- Second reduction of a powered knee: 52:7 from a seven-tooth pinion.
- Chain 03C, one row: pitch 4.7625, bush 2.48, 2.38 between the inner plates.
- Datum: the shoulder on its shaft. The chain's middle lies 3.0 mm from it.
- The shaft has a hexagon 9.53 across flats, full from 0 to 6.0; a lead-in then tapers to the 8 mm journal at 6.9. It must turn with the sprocket without backlash.
- At 7.0 sits a 608 bearing. Only its inner ring, about 12.5 mm across, may be touched.
- The housing leaves a radius of 42 mm, and has a wall at 6.8 mm outside the bearing's bore.
- Peak torque 20 N m, reversing; greased chain.
- 10 a year.

The ratio sets 52 teeth, which put the pitch radius at 39.4 mm. The blank is turned to 81.4 mm across, and the milled flanks meet in tips at 80.5. At 20 N m the chain pulls 0.51 kN.

Seven-tooth drives wear their teeth, so the wheel is 42CrMo4: turned, its teeth milled, the hexagon broached, then hardened. The hexagon is 9.5 across flats, 0.03 under the shaft's, and the press fit removes backlash. Hardening moves that size a little, so the shaft's hexagon is matched to the measured bore.

The disc is only 2.1 mm thick, as the chain allows. Six 19 mm holes and six of 7 mm between them take out weight and leave at least 3 mm of metal. The hub is 16 mm across. Its last 0.8 mm steps down to 12.4, so that it meets the bearing's inner ring alone.

The part in CadQuery (millimetres):

```python
"""Knee middle sprocket. The shoulder on its shaft, the brief's datum, lies at z = -14.9; the brief's distances run from there toward -z, to the bearing at z = -21.9."""

import math
import cadquery as cq

MIDDLE_CHAIN = dict(pitch=4.7625, bush=2.48, tooth=2.1, seat=1.3, z=-17.9)  # 03C
FINAL_HEX = 9.5
FINAL_HEX_Z = (-21.9, -14.9)
TEETH = 52


def polar(radius, angle, centre=(0, 0)):
    return (centre[0] + radius * math.cos(math.radians(angle)), centre[1] + radius * math.sin(math.radians(angle)))


def bearing_of(start, end):
    return math.degrees(math.atan2(end[1] - start[1], end[0] - start[0]))


def pitch_radius(chain, teeth):
    return chain["pitch"] / 2 / math.sin(math.pi / teeth)


def tip_diameter(chain, teeth):
    return round(chain["pitch"] * (0.55 + 1 / math.tan(math.pi / teeth)), 1)


def tooth_row(chain, teeth, root, z):
    """Half section of one row of teeth, eased at the tips."""
    tip, half = tip_diameter(chain, teeth), chain["tooth"] / 2
    return [(root, z - half), (tip - 1.6, z - half), (tip, z - half + 0.3), (tip, z + half - 0.3), (tip - 1.6, z + half), (root, z + half)]


def tooth_gap(chain, teeth):
    """The gap on +x, from tooth point to tooth point: a seat for the bush and two convex flanks."""
    centre, flank, half_angle = (pitch_radius(chain, teeth), 0), 2.5 * chain["bush"], 58 - 70 / teeth
    root = polar(chain["seat"], 180 - half_angle, centre)
    pivot = polar(flank, 180 - half_angle, root)
    # neighbouring flanks meet halfway between two gaps
    ray = polar(1, 180 / teeth)
    along = ray[0] * pivot[0] + ray[1] * pivot[1]
    across = ray[0] * pivot[1] - ray[1] * pivot[0]
    tip = polar(along + math.sqrt(flank**2 - across**2), 180 / teeth)
    middle = polar(flank, (bearing_of(pivot, tip) - half_angle) / 2, pivot)
    low = lambda point: (point[0], -point[1])
    return [low(tip), low(middle), low(root), polar(chain["seat"], 180, centre), root, middle, tip]


def toothed_outline(chain, teeth, z):
    gap = tooth_gap(chain, teeth)
    outline = cq.Workplane("XY", origin=(0, 0, z)).moveTo(*gap[0])
    for k in range(teeth):
        points = [polar(math.hypot(*point), bearing_of((0, 0), point) + 360 * k / teeth) for point in gap]
        outline = (
            outline.threePointArc(points[1], points[2])
            .threePointArc(points[3], points[4])
            .threePointArc(points[5], points[6])
        )
    return outline.close()


nose, back = FINAL_HEX_Z
section = [(0, nose), (12.4, nose), (12.4, nose + 0.8), (16, nose + 0.8), *tooth_row(MIDDLE_CHAIN, TEETH, 16, MIDDLE_CHAIN["z"]), (16, back), (0, back)]

result = (
    cq.Workplane("XZ")
    .polyline([(d / 2, z) for d, z in section])
    .close()
    .revolve(360, (0, 0, 0), (0, 1, 0))
    .intersect(toothed_outline(MIDDLE_CHAIN, TEETH, nose).extrude(back - nose))
    .copyWorkplane(cq.Workplane("XY", origin=(0, 0, nose)))
    .polygon(6, FINAL_HEX / math.cos(math.pi / 6))
    .cutBlind(back - nose)
    # Rings of lightening holes
    .polarArray(23.5, 30, 360, 6)
    .circle(19 / 2)
    .cutBlind(back - nose)
    .polarArray(31.5, 60, 360, 6)
    .circle(7 / 2)
    .cutBlind(back - nose)
)
```
